- Job: closes the end of a hollow 40 × 70 arm and holds the quick-release hinge pin of a brush head.
- Datum: hinge axis on the cap's outer face; x points toward the brush.
- Arm: four M5 cap screws at (±12.5, ±28) run through the cap into it.
- Pin: 10 mm ball lock pin. The underside of its head stands 13.5 outside the face, and its locking balls sit 25 further in. They need a 16 mm circle to spring out.
- Two shoulder screws with M6 threads 11.25 long, on a 24 radius at ±84 degrees from x, guide the head.
- A link plate swings on the pin, its middle 7.3 from the face. A knock puts up to 1.6 kN on pin and guide screw.
- Rain and wash water; 300 needed yearly.

The pin is held at one end only, so the cap must be thick enough to grip it. I mill it from 12.7 plate in 6061-T6. A load of 1.6 kN, 7.3 out, acts 13 mm from the middle of the 11.5 mm bore; its 21 N m gives a peak pressure of about 109 MPa, within the alloy's strength. The thickness also takes the guide screws' 11.25 of thread.

The balls lock 11.5 behind the outer face. A 16 mm recess, 1.2 deep, in the back brings the bore's end to them, so they spring out behind solid metal.

The bore is reamed to 10. The four M5 heads sink 5.5 into counterbores, which keeps the face flat for the swinging link. The outline covers the arm's end with a 1 mm margin and has a rounded ear at each corner.

CAD program (CadQuery, mm):

```python
"""Pin cap.

The origin is on the hinge axis at the back face, which lies against the arm. z points outward, so the outer face, the brief's datum, is at z = 12.7.
"""

import math
import cadquery as cq

CLEAR = {3: 3.4, 4: 4.5, 5: 5.5, 6: 6.6, 8: 8.5, 10: 10.5, 16: 16.5, 22: 22.5}
HULL_W = 340
SIDE_Y = HULL_W / 2
OUTRIGGER_W = 40
OUTRIGGER_H = 70
OUTRIGGER_L = 77
OUTRIGGER_PORTS = (12.5, 28)
CAP_T = 12.7
CAP_EAR = 3
LINK_T = 9.525
BUSH_FLANGE = 1
PIN_D = 10
FORK_PLAY = 1.5
PIN_LOCK = 25
GUIDE_R = 24
GUIDE_ANGLE = 84
CAP_OUT = SIDE_Y + OUTRIGGER_L + CAP_T
LINK_IN = CAP_OUT + BUSH_FLANGE + FORK_PLAY
PIN_GRIP = LINK_IN - CAP_OUT + LINK_T + FORK_PLAY
SIDES = (-1, 1)


def polar(r, angle):
    return r * math.cos(math.radians(angle)), r * math.sin(math.radians(angle))


def corners(a, b):
    return [(i * a, j * b) for i in SIDES for j in SIDES]


PORTS = corners(*OUTRIGGER_PORTS)
GUIDES = [polar(GUIDE_R, s * GUIDE_ANGLE) for s in SIDES]
CAP_SUNK = 5.5
CAP_COUNTERBORE = 9.5
BALL_ROOM = (16, CAP_T + PIN_GRIP - PIN_LOCK)
bore = PIN_D
ball_room = BALL_ROOM

w, h = OUTRIGGER_W + 2, OUTRIGGER_H + 2

# Tangent points of one ear and the fillets that lead into it
ear_fillet = 7
ear_x, ear_y = (w - CAP_EAR) / 2, (h - CAP_EAR) / 2
across = CAP_EAR / 2 + ear_fillet
along = math.sqrt((CAP_EAR + ear_fillet) ** 2 - across**2)
k = CAP_EAR / (CAP_EAR + ear_fillet)
ear = [
    (w / 2, ear_y - along),
    (ear_x + k * across, ear_y - k * along),
    (ear_x - k * along, ear_y + k * across),
    (ear_x - along, h / 2),
]

outline = cq.Workplane("XY").moveTo(w / 2, along - ear_y)
for i, j in ((1, 1), (-1, 1), (-1, -1), (1, -1)):
    a, b, c, d = [(i * x, j * y) for x, y in ear[:: i * j]]
    outline = (
        outline.lineTo(*a)
        .tangentArcPoint(b, relative=False)
        .tangentArcPoint(c, relative=False)
        .tangentArcPoint(d, relative=False)
    )

cap = (
    outline.close()
    .extrude(CAP_T)
    .faces(">Z")
    .workplane(origin=(0, 0, CAP_T))
    .pushPoints(PORTS)
    .cboreHole(CLEAR[5], CAP_COUNTERBORE, CAP_SUNK)
    .pushPoints(GUIDES)
    .hole(6)
    .pushPoints([(0, 0)])
    .hole(bore)
)

# for the lock pin's balls
cap = cap.cut(cq.Workplane("XY").circle(ball_room[0] / 2).extrude(ball_room[1]))

result = cap
```
